Root of a prosthetic thumb. The wearer swings it by hand through 68° on a 4.5 mm bolt. Measure x along the bolt: a washer ends at 4.5, and at 19 a 10 mm detent disc bears on your part with 119 N and 0.9 N m. The disc's back has a key 3.15 wide and 1.2 deep, square to the palm's deck at mid-swing.

Three cross pins, at (x, distance from the bolt):
- 4 mm at (9, 21), for a tongue 3.1 wide that pushes with 490 N, and pulls with 790 N, at 51° to the bolt, when the open thumb is pushed on its back
- 2 mm at (10, 13.2), for a link 3.04 thick
- 2.5 mm at (11, 9), for a fork 8.4 wide inside that pulls with 430 N, and pushes with 700 N when the thumb is pushed on its back

The deck lies 5.2 mm under the bolt's axis. The thumb stands at 32° to it at one end and 100° at the other, and clinicians trim both. At 100°, a 3 x 2 mm magnet must sit at x 16.8, 9.1 mm beside the axis and 0.5 mm below it, away from where the thumb lay at 32°. 1,000 a year.

The shape joins a barrel, an upright and a side wing at odd angles. Milling it from solid would take many set-ups, so it is investment cast in A356-T6 and machined only where it fits something. With its plain outline the upright would stop just short of the wing, and leave a gap only 0.3 to 0.6 mm wide and over 4 mm deep, too narrow for the ceramic shell. So this gap is filled with metal, 8 mm wide like the upright and up to the wing's top; the fork still passes outside it.

The barrel is 8.8 mm across on the 4.5 mm bolt and runs from 4.5 to 19 mm. A keyway 3.18 mm wide and 1.3 mm deep across its end takes the detent's torque.

The upright is 8 mm wide, so the fork passes outside it. A 3.2 mm slit takes both tongue and link and leaves two cheeks of 2.4 mm. The 790 N on the 4 mm pin is 790 / (4 x 4.8) = 41 MPa in the holes, and the fork's 700 N on its 2.5 mm pin gives at most 58 MPa; both are low for this alloy. The cheeks are loaded harder: of the 790 N, 790 x cos 51° = 497 N bends them along the bolt and 790 x sin 51° = 614 N stretches them. At the slit's floor, 11.2 mm below the 4 mm pin, they are 8.7 mm deep, but the hole for the 2.5 mm pin breaks through there and takes out 1.9 mm. The 6.8 mm left have a section modulus of 51 mm³ for both cheeks, and see at most 497 x 11.2 / 51 + 614 / (4.8 x 6.8) = 128 MPa. That is below the alloy's yield of about 165 MPa, but not by much. All three pins are pressed in with 0.02 mm, so they turn in the moving pieces and not in the aluminium.

The wing, 4.6 mm thick, has two M3 threads 5.8 mm off the axis. A set screw in each meets the deck at one end of the swing, and that is the trim. A shallow seat in the same wing holds the magnet.

The part in CadQuery (millimetres):

```python
"""Thumb bracket. X runs along the bolt, and Z from the bolt's axis up the upright.
The hand's Y lies in the plane of the palm's deck, toward the side where the thumb lies at 32 degrees; the hand's Z stands up from the deck."""

import math
import cadquery as cq

RUN = 0.03
PRESS = 0.02
PIN_D = 2
TRUNNION_PIN_D = 4
EYE_R = 2.2
LATERAL = 32
SWING = 68
TRUNNION = (9, 21)
WISHBONE_BASE, THUMB_LINK_BASE = (11, 9), (10, 13.2)  # on the bracket
BARREL, BARREL_R, WING_X, WING, CHEEK, BRACKET_SLOT = (4.5, 19), 4.4, 14.4, (8.4, -3, 2), 4.4, 3.2
BOLT_D = 4.5
STOP_Y = 5.8
ADJUSTER = (3, 6)
CAM_SEAT_KEY = (3.15, 1.2)
MAGNET = (3, 2)
MAGNET_AT = (16.8, -9.4, -0.5)
MAGNET_SEAT = 1.3
WISHBONE_PIN = 2.5


def belt(plane, circles):
    """The outline of a belt laid anticlockwise round circles (x, y, r)."""
    rings = [(cq.Vector(x, y), r) for x, y, r in circles]
    spans = []
    for (a, ra), (b, rb) in zip(rings, rings[1:] + rings[:1]):
        way = math.atan2((b - a).y, (b - a).x) - math.asin((rb - ra) / (b - a).Length)
        out = cq.Vector(math.sin(way), -math.cos(way))
        spans.append((a + out * ra, b + out * rb))
    outline = cq.Workplane(plane).moveTo(spans[0][0].x, spans[0][0].y)
    for (_, end), (following, _) in zip(spans, spans[1:] + spans[:1]):
        outline = outline.lineTo(end.x, end.y).tangentArcPoint((following.x, following.y), relative=False)
    return outline.close()


def slab(x, y, z):
    return cq.Workplane(origin=(x[0], y[0], z[0])).box(x[1] - x[0], y[1] - y[0], z[1] - z[0], centered=False)


def bore(at, along, d, depth):
    """What a drill takes out, square to X."""
    return cq.Workplane(cq.Plane(origin=at, xDir=(1, 0, 0), normal=along)).circle(d / 2).extrude(depth)


def polar(length, degrees):
    return length * complex(math.cos(math.radians(degrees)), math.sin(math.radians(degrees)))


def swung(y, z, swing=0):
    """A point beside the swing axis, given along the hand's Y and Z with the thumb swung so far, in the bracket's Y and Z."""
    p = complex(y, z) * polar(1, 90 - LATERAL - swing)
    return p.real, p.imag


STOP_X = (WING_X + BARREL[1]) / 2
STOPS = [(1, 0), (-1, SWING)]
CAM_KEY_TURN = 90 - LATERAL - SWING / 2  # the detent disc's key is square to the deck at mid-swing
BRACKET_SLOT_Z = THUMB_LINK_BASE[1] - EYE_R - 1.2

barrel = cq.Workplane("YZ", origin=(BARREL[0], 0, 0)).circle(BARREL_R).extrude(BARREL[1] - BARREL[0])

cheek = CHEEK - 0.4
upright = belt("XZ", [(6.2, 1.5, 1), (12.8, 1.5, 1), (*WISHBONE_BASE, 3.1), (*TRUNNION, 3.6)]).extrude(cheek, both=True)
web = slab((12, WING_X), (-cheek, cheek), (1, WING[0] + 0.3))  # joins the upright to the wing: a gap there would be too narrow to cast

reach, low, high = WING
wing_points = [
    swung(0, -2.6),
    swung(reach, low),
    swung(reach, high),
    (0, reach + 0.3),
    swung(MAGNET_AT[1], high, SWING),
    swung(MAGNET_AT[1], low, SWING),
    swung(0, -2.6, SWING),
]
wing_outline = cq.Sketch().polygon([*wing_points, wing_points[0]]).vertices().fillet(0.8)
wing = cq.Workplane("YZ", origin=(WING_X, 0, 0)).placeSketch(wing_outline).extrude(BARREL[1] - WING_X)

bracket = barrel.union(upright).union(web).union(wing)
bracket = bracket.cut(slab((0, 20), (-BRACKET_SLOT / 2, BRACKET_SLOT / 2), (BRACKET_SLOT_Z, 30)))
bracket = bracket.cut(cq.Workplane("YZ").circle(BOLT_D / 2).extrude(25))

for point, d in ((TRUNNION, TRUNNION_PIN_D), (THUMB_LINK_BASE, PIN_D), (WISHBONE_BASE, WISHBONE_PIN)):
    bracket = bracket.cut(cq.Workplane("XZ").center(*point).circle((d - PRESS) / 2).extrude(CHEEK, both=True))

for side, swing in STOPS:
    bracket = bracket.cut(bore((STOP_X, *swung(side * STOP_Y, 6, swing)), (0, *swung(0, -1, swing)), ADJUSTER[0], 10))

bracket = bracket.cut(bore((MAGNET_AT[0], *swung(*MAGNET_AT[1:], SWING)), (0, *swung(1, 0, SWING)), MAGNET[0] + 0.1, MAGNET_SEAT))

wide, deep = CAM_SEAT_KEY[0] + RUN, CAM_SEAT_KEY[1] + 0.1
key = slab((BARREL[1] - deep, 25), (-wide / 2, wide / 2), (-12, 12)).rotate((0, 0, 0), (1, 0, 0), CAM_KEY_TURN)

result = bracket.cut(key)
```
